- Bearing between a toy robot's hexagonal steel axle, 3 mm across flats, and its nylon gearbox. One design must serve both ends of the axle: 400,000 a year.
- Datum: the housing's face round the bearing bore.
- Bore in the housing: 5.8 mm, 2.7 mm long at the shorter of the two places.
- The axle turns at 74 rpm, greased once. Leave 0.2 mm of end play from the datum.
- On the side away from the housing, a 5.6 mm coil spring pushes on one bush with 13 N, and a 4.6 mm sleeve bears on the other.
- Radial load: 5 N on the wheel, 12 mm outside the outer bearing; the bearings are 23 mm apart.

A hexagon cannot run in a round hole, so the bush goes on the axle and turns with it. Its hole is 2.92 mm across flats, a 0.08 mm press, with a lead-in at the flange end.

The journal is 5.55 mm and 3 mm long. That leaves 0.25 mm in the bore before fitting. The press swells the journal, and I expect about 0.19 mm to remain, enough for moist nylon. Over the hexagon's corners the wall is still about 1 mm.

From the wheel the outer bearing carries 5 x 35/23 = 7.6 N, about 0.5 MPa on the journal. The gear's push can double that, which is still light for acetal on greased nylon.

An 8 mm flange, 1 mm thick, faces the housing. Its other side is a flat seat wide enough for either the spring or the sleeve, so one moulding fits both ends. The journal's tip is bevelled by 0.3 mm to find the bore.

The part in CadQuery (millimetres):

```python
"""Axle bush. z = 0 is the face of its flange that looks at the housing."""

import math
import cadquery as cq

PRESS = 0.08
AXLE_AF = 3.0
BUSH_D = 5.55
BUSH_L = 3.0
BUSH_FLANGE_D = 8.0
BUSH_FLANGE_T = 1.0


def hex_seat(z0, z1):
    """A press fit on the 3 mm hexagon axle, with its lead-in at z0."""
    way = math.copysign(1, z1 - z0)
    lead_in = (
        cq.Workplane("XZ")
        .polyline([(0, z0), (AXLE_AF / 2 + 0.4, z0), (AXLE_AF / 2 - 0.2, z0 + way * 0.6), (0, z0 + way * 0.6)])
        .close()
        .revolve(360, (0, 0), (0, 1))
    )
    return (
        cq.Workplane("XY", origin=(0, 0, z0))
        .polygon(6, (AXLE_AF - PRESS) / math.cos(math.pi / 6))
        .extrude(z1 - z0)
        .union(lead_in)
    )


bush = (
    cq.Workplane("XZ")
    .polyline([
        (0, -BUSH_FLANGE_T),
        (BUSH_FLANGE_D / 2, -BUSH_FLANGE_T),
        (BUSH_FLANGE_D / 2, 0),
        (BUSH_D / 2, 0),
        (BUSH_D / 2, BUSH_L - 0.3),
        (BUSH_D / 2 - 0.3, BUSH_L),
        (0, BUSH_L),
    ])
    .close()
    .revolve(360, (0, 0), (0, 1))
    .cut(hex_seat(-BUSH_FLANGE_T, BUSH_L))
)

result = bush
```
